We need the springy part of a carton gripper's jaw. It hangs from a holder and presses rubber pads on the carton, whose wall is rarely flat, so each pad has to follow it alone.

Heights count down from the part's top edge. The holder's face is 240 wide and supports the part to 29 below the top. It has M8 threads 14.5 down, at 30 and 90 mm each side of the middle. On the part's other face lies a clamp bar, 240 x 29 and 8 thick, flush with the top edge, and the screws go through both. The outer jaws have their pads on the holder's side, so the carton pushes the part against this bar. Six pads, each 34 x 25 and 6 thick, are glued on at 40 mm pitch, centred 238 down. Each has a slot, 24 wide and 14 high, centred 236 down. The middle jaw has pads on both faces.

The jaw presses with 370 N in normal use and 430 N at the drive's rating. Between pads and holder the bare part must not touch the carton, so it may give at most 5 mm at 430 N. It works in cardboard dust, all day. 150 a year.

To let each pad follow the carton, the plate is slit into six fingers, 5 mm apart at the root. They must bend a little but never far, which their thickness of 6.35 sets, and recover every time, which the alloy decides. If a misplaced carton catches one finger alone, 430 N puts about 380 MPa in its root. 6061-T6 yields at about 275 MPa and would stay bent; 7075-T6 yields at about 500, so it is 7075-T6.

A finger tapers from 35 wide at the root to 19 above the tip, since the bending falls that way. At 430 N it gives 4.6 mm. The highest stress, at the root, is 72 N x 206 mm / (35 x 6.35^2 / 6) = 63 MPa. 7075-T6 bears about 160 MPa, fully reversed, for 500 million cycles, and here the stress only goes from 0 to 63 and back on the outer jaws. The middle jaw can be pushed from either side, so there it may go from 63 one way to 63 the other. Both are well below 160, so the fingers can flex all day.

The slits end in 5 mm round holes, whose tops lie at the holder's lower edge, and the neck has R6 corners. The tips widen to 35 x 26 for the pads and have a 14 mm eye. The outline is routed from plate, which leaves milled edges where the fingers flex. Four 9 mm holes take the M8 screws.

The model, in CadQuery:

```python
"""Comb."""

import cadquery as cq

CLEAR = {2.5: 2.9, 3: 3.4, 4: 4.5, 5: 5.5, 6: 6.6, 8: 9, 10: 11}
COMB_T = 6.35
COMB_L = 251
FINGERS, FINGER_PITCH, FINGER_W, NECK_W, TIP_H, TIP_FLARE, EYE_D = 6, 40, 35, 19, 26, 8, 14
BAR_H = 29
COMB_SCREWS = (-90, -30, 30, 90)
FINGER_Y = [FINGER_PITCH * (k - (FINGERS - 1) / 2) for k in range(FINGERS)]


def tip_corners(y):
    """One side of a finger's widened tip, from the neck down; y is that side's direction."""
    return [(y * NECK_W / 2, TIP_H + TIP_FLARE), (y * FINGER_W / 2, TIP_H), (y * FINGER_W / 2, 0)]


slit = FINGER_PITCH - FINGER_W
root = -BAR_H - slit / 2
neck = TIP_H + TIP_FLARE - COMB_L

corners = [(FINGER_Y[0] - FINGER_W / 2, 0)]
for y in FINGER_Y:
    tip = tip_corners(-1) + tip_corners(1)[::-1]
    corners += [(y - FINGER_W / 2, root), *[(y + u, v - COMB_L) for u, v in tip], (y + FINGER_W / 2, root)]
corners.append((FINGER_Y[-1] + FINGER_W / 2, 0))

comb = cq.Workplane("XY").polyline(corners).close().extrude(COMB_T)
comb = comb.edges("|Z").filter(lambda e: abs(e.Center().y - neck) < 0.1).fillet(6)
comb = comb.edges("|Z").filter(lambda e: e.Center().y < TIP_H - COMB_L + 0.1).fillet(3)
comb = (
    comb.faces(">Z")
    .workplane(origin=(0, 0, COMB_T))
    .pushPoints([(y + FINGER_PITCH / 2, root) for y in FINGER_Y[:-1]])
    .hole(slit)
    .pushPoints([(y, TIP_H / 2 + 2 - COMB_L) for y in FINGER_Y])
    .hole(EYE_D)
    .pushPoints([(y, -BAR_H / 2) for y in COMB_SCREWS])
    .hole(CLEAR[8])
)

result = comb
```
